This propeller lifts a quarter of a small indoor quadcopter and turns anticlockwise seen from above. Measure from the motor's front face, z 0, on the shaft axis.

The shaft is 1.0 mm thick and stands out 5 mm. A 2.5 mm nose round it is 0.5 mm high. Posts stand 20.9 mm from the axis, a ledge rises to z 3.3 from 19.9 mm outward, and a guard lies above z 10.3.

It gives about 13 g of lift in hover and 21 g at most, at up to 36,000 rpm and 1.1 mN m. It will strike carpets and curtains. The bench has an arbor press, and our moulds hold this bore to ±0.03 mm. The other two rotors turn clockwise, and fitters must tell the two kinds apart at a glance. Make it 400,000 a year.

PP bends in a strike where a stiffer plastic would snap, and it moulds in one shot with the hub. At 39 mm across, the tips clear the posts by 1.4 mm.

The two blades twist from 27° at the axis to 14° at the tip, since the tip moves faster. They are 0.9 mm thick so that the mould fills, thinning to 0.3 mm at the trailing edge. At 36,000 rpm a blade pulls with 0.07 g x 11 mm x (3,770 rad/s)², about 11 N. Over some 2.7 mm² at the root that is 4 MPa, which is low for PP.

The bore is 0.95 mm, so the press on the shaft stays between 0.02 and 0.08 mm, and this fit alone carries lift and torque. It is blind and 4.1 mm deep. The shaft bottoms with the hub 0.9 mm above the motor's face, clear of the nose. A cone at the mouth guides the shaft in. One raised pip on each blade marks the anticlockwise kind.

The model, in CadQuery:

```python
"""Propeller CCW. z 0 is the hub's lower end, 0.9 mm above the motor's front face.
MOTOR_Z and PROP_Z are the heights of that face and that end above the craft's feet."""

import math
import cadquery as cq

PIP_D = 0.9  # a pip on each blade marks the anticlockwise kind
PIP_H = 0.3
PIP_ON_BLADE = 4
MOTOR_Z = 22.2
SHAFT_D = 1
SHAFT_OUT = 5
PROP_D = 39
PROP_Z = 23.1
HUB_D = 3.8
HUB_TIP_D = 2.4
HUB_H = 6.6
HUB_PRESS = 0.05  # this fit alone carries torque and lift
BLADE_Z = 4.5
BLADE_CAMBER = 0.6
BLADE_SPAN = 10
BLADE_PITCH = (27, 14)  # angles at the axis and at the tip
BLADE_T = 0.9  # thick enough to fill
BLADE_EDGE_T = 0.3  # the trailing edge
BLADE_FOIL = [(-0.65, 0.8), (-0.2, 0.98), (0.3, 1), (0.7, 0.88), (0.93, 0.52)]  # toward the round nose: shares of the half width and of the thickness
BLADE_PLAN = [(0.7, 1.5), (2, 1.85), (5, 2.6), (8, 3.2), (11, 3.6), (14, 3.7), (16.5, 3.4), (18, 2.85), (19, 2), (PROP_D / 2, 1.2)]  # radius, half width


def mean_line(radius, y):
    """Height of a blade's twisted, cambered middle."""
    angle = BLADE_PITCH[0] + (BLADE_PITCH[1] - BLADE_PITCH[0]) * 2 * radius / PROP_D
    return BLADE_Z + y * math.tan(math.radians(angle)) - BLADE_CAMBER * (2 * y / BLADE_SPAN) ** 2


def blade():
    """An aerofoil along +x, with its leading edge toward +y."""
    sections = []
    for radius, half in BLADE_PLAN:
        top = [(-half, BLADE_EDGE_T / 2), *[(u * half, t * BLADE_T / 2) for u, t in BLADE_FOIL]]
        points = [*top, (half, 0), *[(y, -z) for y, z in reversed(top)]]
        outline = (
            cq.Workplane("YZ", origin=(radius, 0, 0))
            .spline([(y, mean_line(radius, y) + z) for y, z in points], parameters=list(range(len(points))))
            .close()
        )
        sections.append(outline.val())
    return cq.Workplane(obj=cq.Solid.makeLoft(sections))


def plain_propeller():
    """Lifts when it turns anticlockwise, seen from above."""
    hub = (
        cq.Workplane("XZ")
        .moveTo(0, 0)
        .lineTo(HUB_TIP_D / 2, 0)
        .lineTo(HUB_D / 2, BLADE_Z - 1.4)
        .lineTo(HUB_D / 2, HUB_H - 0.8)
        .tangentArcPoint((-0.8, 0.8))
        .lineTo(0, HUB_H)
        .close()
        .revolve(360, (0, 0), (0, 1))
    )
    foil = blade()
    return (
        hub.union(foil)
        .union(foil.rotate((0, 0, 0), (0, 0, 1), 180))
        .cut(cq.Workplane("XY").circle((SHAFT_D - HUB_PRESS) / 2).extrude(MOTOR_Z + SHAFT_OUT - PROP_Z))
        .cut(cq.Workplane(obj=cq.Solid.makeCone(SHAFT_D / 2 + 0.15, SHAFT_D / 2 - 0.15, 0.5)))
    )


def make_propeller_ccw():
    propeller = plain_propeller()
    pip = cq.Workplane(obj=cq.Solid.makeCone(PIP_D / 2 + 0.1, PIP_D / 3, BLADE_T / 2 + PIP_H))
    for x in (PIP_ON_BLADE, -PIP_ON_BLADE):
        propeller = propeller.union(pip.translate((x, 0, BLADE_Z)))
    return propeller


result = make_propeller_ccw()
```
